Two AWG16 control wires end at a screw on a thin brass contact strip, and the strip needs something to give that screw its thread.

- The strip is 0.8 thick and 8 wide. The screw's axis is 3.3 mm from one edge and 4.7 from the other.
- The wires are clamped under a 0.8 mm pressure plate by an M4 × 6 screw. The plate's seat must be 6.2 mm in front of the strip, level with the plastic case beside it.
- A clear barrier stands 4.95 mm from the axis.
- The part carries 0.3 A and must stay fixed to the strip when the screw is tightened.
- The screw is undone in service.
- One per product, 3,000 a year.

A short length of free-cutting brass rod does this job: it can be brazed to the strip and taps cleanly. It is sawn to 6.2 mm, then drilled and tapped M4 right through, so there is no blind hole to clear of chips.

The rod is 6.5 mm in diameter. Its 3.25 mm radius just stays on the strip, whose nearer edge is 3.3 mm away, and leaves 1.7 mm to the barrier. Round the thread 1.25 mm of wall remains.

The M4 × 6 screw loses 0.8 mm to the pressure plate and about 1.5 to the wires under it, so some 3.7 mm engages, or five threads. Run down without wires, its tip still ends 1 mm short of the strip.

CAD program (CadQuery, mm):

```python
"""Aux post. Brazed to the holding contact's strip, for its terminal screw.
The origin is on the screw's axis, level with the front of the starter's mounting plate; the strip's front face is at Z = 62.8."""

import cadquery as cq

TAG_T = 0.8
AUX_SCREW = (-68, -0.7, 69)
AUX_CONTACT_Z = 62
AUX_POST_D = 6.5

z = (AUX_CONTACT_Z + TAG_T, AUX_SCREW[2])
result = (
    cq.Workplane("XY", origin=(0, 0, z[0]))
    .circle(AUX_POST_D / 2)
    .circle(4 / 2)
    .extrude(z[1] - z[0])
)
```
